We need a frame that holds the mains inlet in the housing of a rack power unit; 20,000 a year.

Datum: the inlet's centre on the housing's outer face, x along the housing, y across, depths inward.

- Housing: lips 37 mm apart down to 1.8 mm deep, grooves 40.8 mm wide from 1.8 to 4.2 mm, then ledges 37 mm apart to 5.6 mm. 38 mm of length is free, and 15 mm of depth between the ledges.
- Inlet: flange 28 (x) x 36 x 2 mm, top flush with the lips. Behind it a body 24.2 x 32.2 mm, corner radius 3.6 mm. Two catches in the middle of the sides at x ±12.1 mm stand 0.7 mm out and are 8 mm wide, their holding faces 4.2 mm deep.

Pulling the supply cord loads the inlet outwards with 60 N. Dry room, 0 to 40 °C, V-0 plastic.

The frame must pass 60 N from two catches to the housing's lips. I mould it in PC-ABS V0.

A 2 mm plate, 37.9 x 40 mm, lies 2 to 4 mm deep, so its long edges run in the grooves with 0.2 mm above and below. Its window is 24.5 x 32.5 mm, 0.15 mm clear of the inlet all round. The inlet's flange rests on the plate and the catches hook under it.

At each end a strip 4.55 mm wide fills the face flush with the lips and doubles the thickness to 4 mm. These ends work as beams across the housing. With 30 N in the middle of a span of about 38 mm, they see about 20 MPa.

Beside the window only 3.75 mm of plate remains on each side. A rib 1.8 mm thick and 4 mm deep stiffens each strip, and passes the ledge with 0.3 mm to spare.

CAD program (FreeCAD, mm):

```python
"""Inlet frame."""

import math

import FreeCAD as App
import Part
from FreeCAD import Vector

FACE_W, FACE_T, PLAY = 36.6, 2, 0.1
TONGUE_W = 40
TONGUE_T = 2
BACK = -FACE_T - TONGUE_T
FRAME_L = 38
INLET_FACE = (28, 36)
INLET_RECESS = (21.4, 29.4)
INLET_WALL = 1.4
FRAME_PLAY = 0.15


def grown(size, by):
    return size[0] + 2 * by, size[1] + 2 * by


def centred_box(length, width, height, x, y, z):
    return Part.makeBox(length, width, height, Vector(x - length / 2, y - width / 2, z))


side = (FRAME_L - PLAY - INLET_FACE[0]) / 2 - 0.4
side_x = (FRAME_L - PLAY - side) / 2
sides = []
for x in (-side_x, side_x):
    block = centred_box(side, FACE_W, FACE_T, x, 0, -FACE_T)
    top_edges = [e for e in block.Edges if e.BoundBox.ZMin > -FACE_T / 2]
    sides.append(block.makeChamfer(0.3, top_edges))

window = centred_box(*grown(INLET_RECESS, INLET_WALL + FRAME_PLAY), TONGUE_T, 0, 0, BACK)
window = window.makeFillet(3.5, [e for e in window.Edges if e.BoundBox.ZLength > 1])
tongue = centred_box(FRAME_L - PLAY, TONGUE_W, TONGUE_T, 0, 0, BACK).cut(window)

# ribs carry the plug's pull past the window
rib_l, rib_w, rib_h = FRAME_L - 2, 1.8, 4
draft = rib_h * math.tan(math.radians(1))
# the wedge narrows along +Y, so it is turned to point down
rib = Part.makeWedge(
    -rib_l / 2, 0, -rib_w / 2, -rib_w / 2 + draft, -rib_l / 2 + draft,
    rib_l / 2, rib_h, rib_w / 2, rib_w / 2 - draft, rib_l / 2 - draft,
)
rib.rotate(Vector(0, 0, 0), Vector(1, 0, 0), -90)
rib_y = (FACE_W - 2) / 2
ribs = [rib.translated(Vector(0, y, BACK)) for y in (-rib_y, rib_y)]

result = tongue.multiFuse(sides + ribs).removeSplitter()
Part.show(result)
```
